- Supports the first seven links of an energy chain on a robot's beam, and turns the chain from level to upright. The rest stands free and rolls as the beam travels 1500 mm.
- Chain: pitch 67 mm, 200 wide, 62 high. A joint bends 31° at most.
- Datum: the first pin. The first link runs level; the seventh should point up, within 5° of upright and leaning back toward the start.
- Links one, four and seven have mounting bars. Their feet lie 33 mm outside the line of the pins, midway along the link, each with three M6 screws 78 mm apart across the chain.
- Load: 39 links of 0.19 kg, about 7.4 kg, plus the lines inside.
- A rib 6 mm thick carries it from below, 40 mm to one side of its middle.
- Indoors; 60 a year.

A smooth curve would give the straight feet of the links no flat seat, so the sheet is bent only at the joints. Seven flats with six bends of 15.5° turn the chain by 93°. It leaves 3° past upright, leaning back as asked. Each joint uses half of its 31°.

The part is 6 mm S235, laser-cut, bent six times, welded to its rib and then tapped. Its inner face follows the chain 33 mm outside the pins, where the feet of the mounting bars rest. The links' cheeks, 31 mm from the pins, stay 2 mm off the sheet.

Three rows of M6 threads, in the first, fourth and seventh flat, hold both ends and the middle. The sheet's thickness gives each thread 6 mm, one diameter. At 180 mm wide, it leaves 12 mm beyond the outer screws.

The model, in CadQuery:

```python
"""Chain cradle. Holds the first links of the beam's chain, and sends it upward; the lines turn back under it."""

import math
import cadquery as cq


def polar(r, degrees):
    return r * math.cos(math.radians(degrees)), r * math.sin(math.radians(degrees))


LINK_PITCH = 67
LINK_H = 62
LINK_BAR = 33.5
END_FOOT = LINK_H / 2 + 2
END_LINK_HOLES = [(0, y) for y in (-78, 0, 78)]
SHEET_T = 6
FOOT_LINKS = 7
FOOT_BEND = 15.5
HELD_LINKS = (3, 6)
CRADLE_W = 180


def chain_pins(start, headings):
    pins = [cq.Vector(start)]
    for heading in headings:
        dx, dz = polar(LINK_PITCH, heading)
        pins.append(pins[-1] + cq.Vector(dx, 0, dz))
    return pins


def chain_places(start, headings):
    return [cq.Location(pin, cq.Vector(0, 1, 0), -heading) for pin, heading in zip(chain_pins(start, headings), headings)]


FOOT_HEADINGS = [180 - FOOT_BEND * k for k in range(FOOT_LINKS)]


def under_foot(depth):
    """The corners of a line that runs so far outside the pins of the cradled links."""
    links, corner = chain_places((0, 0, 0), FOOT_HEADINGS), -depth * math.tan(math.radians(FOOT_BEND / 2))
    stops = [(links[0], 12), *[(link, corner) for link in links[1:]], (links[-1], LINK_PITCH - 12)]
    places = [(link * cq.Location((x, 0, depth))).toTuple()[0] for link, x in stops]
    return [(x, z) for x, _, z in places]


def round_bends(body, corners, r):
    """Rounds the edges across the sheet that pass through the corners."""
    edges = [body.edges(cq.selectors.NearestToPointSelector((x, 0, z))).val() for x, z in corners]
    return body.newObject(edges).fillet(r)


links = chain_places((0, 0, 0), FOOT_HEADINGS)
near = under_foot(END_FOOT)
far = under_foot(END_FOOT + SHEET_T)

cradle = cq.Workplane("XZ").polyline(near + far[::-1]).close().extrude(CRADLE_W / 2, both=True)
cradle = round_bends(cradle, near[1:-1], SHEET_T)
cradle = round_bends(cradle, far[1:-1], 2 * SHEET_T)

for k in (0, *HELD_LINKS):
    end_face = cq.Plane(links[k] * cq.Location((LINK_BAR, 0, END_FOOT)))
    cradle = cradle.cut(cq.Workplane(end_face).pushPoints(END_LINK_HOLES).circle(6 / 2).extrude(SHEET_T))

result = cradle
```
